When a kettle's lid is shut, this part holds it down against springs that lift with about 6 N at its front. Pressing the button frees it, and pushing the lid shut must engage it again unaided.

Heights are from the underside of the fixed ledge that it catches; positions are from the lid's axis. The ledge is 1.5 mm thick, with its inner edge at radius 38.5 mm. The lid's front moves outward 1 mm as it rises, and up to 1 mm more when hot.

The part slides fore and aft in a channel from -3.25 to -0.05. Two posts, 5.7 mm across, cross the channel 10 mm before and behind the axis. At the front, a window 9.5 mm wide and open down to -4.35 begins at radius 35 mm. A coil spring, 5.5 mm inside, pushes forward from a seat 33 mm back and is 16.5 mm long at rest. The button's stem, 3.5 mm across, comes down 4 mm on the axis, with a 45 degree face that looks down and back and, at rest, crosses the axis at 4.25. Steam, no grease, 200,000 a year.

How far it must draw back decides most of the shape. The nose reaches 40 mm, which is 1.5 mm under the round ledge at its middle and 1.8 mm at its corners. Add 2 mm for the lid's swing and growth, and it needs 3.8 mm. A 45 degree ramp on top turns the button's 4 mm into 4 mm of travel.

The nose is 9 mm wide and 4 mm deep, and its lower front edge is cut back 4.5 mm, over a height of 3.5 mm. The slope begins 3 mm inside the ledge's edge at the nose's middle and 2.7 mm at its corners, so a closing lid pushes the latch back. A hot lid, grown by the full 1 mm, needs 2 mm, which leaves 0.7 mm at the corners. A cut of 3.5 mm at 45 degrees would begin only 1.7 mm inside there: a hot lid would land the corners 0.3 mm on to the ledge and not latch. The flatter slope asks for about 1.3 times the push that 45 degrees would, friction aside. Closing hot is to be tested.

The body is 3 mm thick and 12 mm wide. Shoulders wider than the window keep it in the lid. Two slots 6.1 mm wide run on the posts with 0.2 mm play on each side, and guide it. A tongue at the rear enters the spring.

It is injection moulded in acetal, which slides on plastic without grease. It needs no slides in the mould.

CAD program (FreeCAD, mm):

```python
"""Latch. x points to the front; the ledge's underside is at z = 206.2."""

import math

import FreeCAD as App
import Part
from FreeCAD import Vector

BOSS = 6.0
COLLAR_Z = 206.2
TRAY_R = 38
LATCH_T, LATCH_TIP, NOSE_L, NOSE_W, NOSE_H, RAMP_FOOT, TRAVEL = 3, 40, 5, 9, 4, 4.5, 4
LID_SCREWS = [(-10, 0), (10, 0)]
SPRING_L = 16.5
SEAT_X = -33
LATCH_TOP = COLLAR_Z - 0.25


def extruded(points, direction):
    """A closed outline, extruded."""
    return Part.Face(Part.makePolygon(points + points[:1])).extrude(direction)


def prism(points, half):
    """A side outline (x, z), half wide to each side."""
    return extruded([Vector(x, -half, z) for x, z in points], Vector(0, 2 * half, 0))


def slot(x, y, z, length, width, height):
    """An upright slot along x, centred on x, y; length is over its round ends."""
    r = width / 2
    s = length / 2 - r
    a, b = Vector(x - s, y - r, z), Vector(x + s, y - r, z)
    c, d = Vector(x + s, y + r, z), Vector(x - s, y + r, z)
    edges = [
        Part.LineSegment(a, b).toShape(),
        Part.Arc(b, Vector(x + s + r, y, z), c).toShape(),
        Part.LineSegment(c, d).toShape(),
        Part.Arc(d, Vector(x - s - r, y, z), a).toShape(),
    ]
    return Part.Face(Part.Wire(edges)).extrude(Vector(0, 0, height))


low, tail, shoulder = LATCH_TOP - LATCH_T, SEAT_X + SPRING_L, TRAY_R - 4  # the shoulder, wider than the window, keeps it in the lid
side = [(LATCH_TIP, NOSE_W / 2), (shoulder, NOSE_W / 2), (shoulder, 6), (tail, 6), (tail, 2.2), (tail - 8.5, 1.8)]
outline = side + [(x, -y) for x, y in reversed(side)]
plate = extruded([Vector(x, y, low) for x, y in outline], Vector(0, 0, LATCH_T))
for x, y in LID_SCREWS:
    plate = plate.cut(slot(x + TRAVEL / 2, y, low - 1, TRAVEL + 0.4 + BOSS + 0.1, BOSS + 0.1, LATCH_T + 2))

# a deep nose, whose slope begins inside the ledge's edge, at the corners and with a hot lid too
nose = Part.makeBox(NOSE_L, NOSE_W, NOSE_H - LATCH_T, Vector(LATCH_TIP - NOSE_L, -NOSE_W / 2, LATCH_TOP - NOSE_H))
latch = plate.fuse(nose).cut(
    prism([(LATCH_TIP - NOSE_L + 0.5, LATCH_TOP - NOSE_H), (LATCH_TIP, LATCH_TOP - NOSE_H), (LATCH_TIP, LATCH_TOP - 0.5)], 5)
)

# the ramp rises at 45 degrees; its back and sides have a draft of 0.7 degrees
ramp_h = 6.5
draft = ramp_h * math.tan(math.radians(0.7))
back, top = RAMP_FOOT - 7.2, LATCH_TOP + ramp_h
ramp = prism([(RAMP_FOOT, LATCH_TOP), (RAMP_FOOT - ramp_h, top), (back + draft, top), (back, LATCH_TOP)], 5).common(
    extruded(
        [Vector(back - 1, y, z) for y, z in [(-1.6, LATCH_TOP), (1.6, LATCH_TOP), (1.6 - draft, top), (draft - 1.6, top)]],
        Vector(7.2 + 2, 0, 0),
    )
)

result = latch.fuse(ramp).removeSplitter()
Part.show(result)
```
